Design the cover for the controller under a robot's plate; driven, the robot has this side on top. Datum: centre line, drive axis (y positive toward the drive end) and the plate's underside, from which depth counts.

M3 screws come through the plate at (±20.5, -50) and (12.5, 22). A notch in its end, 43.4 mm wide, starts at y = 25.3. The board, 54 mm wide from y = -36 to 17.5, has its parts side at depth 11.6. A tab, x = ±15.5, runs on to y = -53.5 and a tongue, x = -19.5 to 7.5, to y = 25; the cover goes on over the fitted board.

Servo plugs, 7.8 x 2.5 mm with a key rib, leave both sides at y = 13.4. A small plug, pulled by finger, leaves the +x side at y = -13. A 10.2 x 5.2 mm power plug leaves toward -y at x = -7.5. The charger's 10 mm grip enters from +y at x = -9.5, into a jack reaching depth 22.6. A switch knob at (9.5, -43.5) reaches depth 23 and slides 2.4 mm along y.

Stay within depth 27, x = ±33 and y = -58 to 30. It carries the 480 g robot during service. Ten a year.

The jack and the knob set the depth. At 24 mm the knob stays 1 mm below the outer face, so it isn't pushed when the robot lies on its cover. A dish 16 x 20 mm and 3.5 mm deep gives a finger room round it. Under the jack the 2 mm floor is thinned to 1 mm.

Each plug has its own window, so no wire is fixed to the cover. The windows are closed all round, so the power plug, both servo plugs and the small plug are pulled first, and the charger's too if it is in; then the cover lifts off freely. The servo windows have a keyway, which keeps the plugs from going in upside down. The finger-pulled plug gets 14 x 8 mm, and the charger's grip an 11 mm notch.

Three bosses, 8 mm across, take melted-in M3 inserts. A lip 43 mm wide stands in the plate's notch and locates the end. Sixteen slots in the floor, which is the top in use, let warm air out.

All these openings come free in PA12 powder printing; a mould would need slides on three sides.

CAD program (build123d, mm):

```python
"""Controller cover. A tray over the controller, with a bay on the left, a dish round the switch and a window for each plug. No wire is fast to it.

z = 0 is the outer face and the plate's underside is at z = 24, so z = 24 - depth; x and y are the brief's. Only the connectors' places (HEADERS and each _AT), BOARD_FAR and BOARD_NEAR are the board's own: there x is reversed and y counts from SERVO_MID."""

from build123d import *

INSERT_D = 4
COVER_H, COVER_WALL = 24, 2
COVER_HALF, COVER_NECK = 30, 24.5
COVER_FAR, COVER_NEAR, COVER_STEP = 28.5, -56, -39
CORNER_X, CORNER_Y = 23.5, 20  # the cut corners at the servo end, shared with the plate
BAR_HALF, BAR_T, BAR_RISE = 21.5, 3, 2
COVER_SCREWS = [(-20.5, -50), (20.5, -50), (12.5, 22)]
BOSS_D, BOSS_H = 8, 7.5
VENT_PITCH, VENT_L, VENT_W = 4, 16, 1.6
DISH_W, DISH_L, DISH_H, DISH_WALL = 16, 20, 3.5, 1.4  # finger room round the switch's knob
JACK_NOTCH_W, JACK_NOTCH_H = 11, 13.5  # for the 10 mm grip of the charger's plug
PH_WINDOW_W, PH_WINDOW_H = 14, 8  # finger room round the thermistor's plug
SHEET = 2
SERVO_MID = -10  # middle of the case from the shaft
BOARD_FAR = 35
BOARD_NEAR = -26
BOARD_T = 1.6
SPACER_L = 10
BOARD_Z = COVER_H - SPACER_L
HEADER_PITCH = 2.54
HEADER_FRONT = 4
SERVO_PLUG_L = 14
HEADERS = {"left": (17.5, 23.4, 0), "right": (-17.5, 23.4, 180)}
THERMISTOR_AT = (-21.2, -3, 180)
POWER_AT = (7.5, -30.5, 270)
SWITCH_AT = (-9.5, -33.5, 90)
JACK_AT = (9.5, 21.5, 90)
XT_MOUTH = 13.1
XT_W = 10.2
XT_H = 5.2
PH_H = 4.8
PH_MATED = 8.25
KNOB = 3.8
KNOB_THROW = 2.4
JACK_MOUTH, JACK_H = 13.7, 11  # socket for a 5.5 x 2.1 barrel plug, from its centre pin
ON_FLOOR = (Align.CENTER, Align.CENTER, Align.MIN)
HANGING = (Align.CENTER, Align.CENTER, Align.MAX)
BOARD = Pos(0, SERVO_MID, BOARD_Z) * Rot(0, 180, 0)  # its parts face the cover


def on_board(x, y, angle):
    """A connector's place: x out of its mouth, z up from the board."""
    return BOARD * Pos(x, y, BOARD_T) * Rot(0, 0, angle)


corners = [(COVER_NECK, COVER_NEAR), (COVER_NECK, COVER_STEP), (COVER_HALF, COVER_STEP), (COVER_HALF, CORNER_Y), (CORNER_X, COVER_FAR), (-CORNER_X, COVER_FAR),
           (-COVER_HALF, CORNER_Y), (-COVER_HALF, COVER_NEAR)]
dish = Plane((-SWITCH_AT[0], SERVO_MID + SWITCH_AT[1], 0))
with BuildPart() as cover:
    with BuildSketch() as plan:
        Polygon(*corners, align=None)
        fillet(plan.vertices(), 1.5)
    extrude(amount=COVER_H)
    chamfer(cover.edges().group_by(Axis.Z)[0], 0.8)
    with BuildSketch(Plane.XY.offset(COVER_WALL)):
        Polygon(*corners, align=None)
        offset(amount=-COVER_WALL, kind=Kind.INTERSECTION)
    extrude(amount=COVER_H, mode=Mode.SUBTRACT)
    with BuildSketch(Plane.XY.offset(COVER_H - BOSS_H)):
        with Locations((0, COVER_FAR - BAR_T / 2)):
            RectangleRounded(2 * BAR_HALF, BAR_T, 1)
    extrude(amount=BOSS_H + SHEET + BAR_RISE)
    # the bay's roof, and bosses for the inserts
    with Locations((COVER_WALL - COVER_HALF, COVER_NEAR + COVER_WALL, COVER_H)):
        Box(BOSS_D, SERVO_MID + BOARD_NEAR - COVER_NEAR - COVER_WALL - 1, COVER_WALL, align=(Align.MIN, Align.MIN, Align.MAX))
    with BuildSketch(Plane.XY.offset(COVER_H - BOSS_H)):
        with Locations(*COVER_SCREWS):
            Circle(BOSS_D / 2)
        with Locations(*[(x, y + (BOSS_D / 4 + 0.5) * (1 if y > 0 else -1)) for x, y in COVER_SCREWS]):
            Rectangle(BOSS_D, BOSS_D / 2 + 1)
    extrude(amount=BOSS_H)
    with Locations(*[(x, y, COVER_H) for x, y in COVER_SCREWS]):
        Cylinder(INSERT_D / 2, BOSS_H - 0.8, align=HANGING, mode=Mode.SUBTRACT)
    # the switch's dish
    for wall, mode in ((DISH_WALL, Mode.ADD), (0, Mode.SUBTRACT)):
        with BuildSketch(dish):
            RectangleRounded(DISH_W + 2 * wall, DISH_L + 2 * wall, 4 + wall)
        extrude(amount=DISH_H + wall, taper=20, mode=mode)
    with Locations(dish):
        Box(KNOB + 1.2, KNOB + KNOB_THROW + 1.2, DISH_H + DISH_WALL, align=ON_FLOOR, mode=Mode.SUBTRACT)
    # plug windows, those of the servo plugs with a keyway; the charge jack's bed and notch; vents
    for place in HEADERS.values():
        with Locations(on_board(*place) * Pos(HEADER_FRONT + SERVO_PLUG_L / 2, 0, HEADER_PITCH / 2)):
            Box(SERVO_PLUG_L, 8.6, 3.4, mode=Mode.SUBTRACT)
            with Locations((0, 4.3, 0.9)):
                Box(SERVO_PLUG_L, 2, 1.6, mode=Mode.SUBTRACT)
    with Locations(on_board(*THERMISTOR_AT) * Pos(PH_MATED, 0, PH_H / 2)):
        Box(2 * COVER_WALL, PH_WINDOW_W, PH_WINDOW_H, mode=Mode.SUBTRACT)
    with Locations(on_board(*POWER_AT) * Pos(XT_MOUTH + COVER_WALL, 0, XT_H / 2)):
        Box(2 * COVER_WALL, XT_W + 1.4, XT_H + 1.4, mode=Mode.SUBTRACT)
    with Locations(on_board(*JACK_AT) * Pos(JACK_MOUTH / 2)):
        Box(JACK_MOUTH + 4, JACK_NOTCH_W, JACK_H + 0.4, align=ON_FLOOR, mode=Mode.SUBTRACT)
    with BuildSketch(Plane.XZ.offset(-COVER_FAR)):
        with Locations((-JACK_AT[0], 0)):
            RectangleRounded(JACK_NOTCH_W, 2 * JACK_NOTCH_H, 3)
    extrude(amount=COVER_FAR - SERVO_MID - BOARD_FAR, mode=Mode.SUBTRACT)
    with BuildSketch():
        with Locations((0, SERVO_MID)):
            with GridLocations(VENT_L + 6, VENT_PITCH, 2, 8):
                SlotOverall(VENT_L, VENT_W)
    extrude(amount=COVER_WALL, mode=Mode.SUBTRACT)

result = cover.part
```
